We need a plate under each corner of a 215 kg cabinet to carry both a levelling foot and a swivel caster.

Measure from the cabinet's corner, x along the front, y along the side. The frame's underside has 40 mm wide rails along both edges, with slots for M8 nuts on their centre lines, 20 mm in. Another rail starts at x = 75. The foot has an M16 stem, which rises above the plate between these rails, and a 70 mm pad. The caster's plate has M6 holes on a 54 mm square; its wheel sweeps 66.5 mm about the swivel and must never touch the pad.

On an uneven floor two diagonal feet carry everything, 1,055 N each. The machine rolls on the casters only when it is moved. There are two left and two right corners in each machine, 160 plates a year in all.

The foot's stem must pass between the rails, so I put it at (57, 55): 9 mm clear of the side rail, 7 of the front one and 10 of the next. The caster goes to (37, 158), under the side rail. That is 105 mm from the foot, against 66.5 + 35 = 101.5 mm needed, so the wheel clears the pad by about 3 mm.

This gives a plate of 105 x 225 mm, milled from 6061-T6. At 16 mm thick it holds the M16 stem over one diameter and the caster's M6 screws without nuts. The foot's load acts 17 mm outside the rail: 1,055 x 17 = 18 N m, or 4 MPa on a 100 mm strip.

Three 9 mm holes take M8 screws, one into the front rail and two into the side rail. All holes go right through, so one plate serves either hand when turned over.

CAD program (CadQuery, mm):

```python
"""Foot plate."""

import cadquery as cq

FOOT_PLATE = (105, 225, 16)
FOOT_IN, CASTER_IN, CASTER_PITCH = (57, 55), (37, 158), 54  # measured in from the cabinet's corner; each wheel swivels clear of its foot's pad
FOOT_BOLTS = ((85, 20), (20, 60), (20, 210))
CLEARANCE = {3: 3.4, 4: 4.5, 5: 5.5, 6: 6.6, 8: 9.0}


def make_foot_plate():
    """Its origin is the cabinet's corner. All holes go through, so that it serves either hand, turned over."""
    width, length, t = FOOT_PLATE
    return (
        cq.Workplane("XY")
        .box(width, length, t, centered=False)
        .edges("|Z")
        .fillet(3)
        .faces(">Z")
        .workplane(origin=(0, 0, t))
        .pushPoints(FOOT_BOLTS)
        .hole(CLEARANCE[8])
        .faces(">Z")
        .workplane(origin=(0, 0, t))
        .pushPoints([FOOT_IN])
        .hole(16)
        .faces(">Z")
        .workplane(origin=(*CASTER_IN, t))
        .rarray(CASTER_PITCH, CASTER_PITCH, 2, 2)
        .hole(6)
    )


result = make_foot_plate()
```
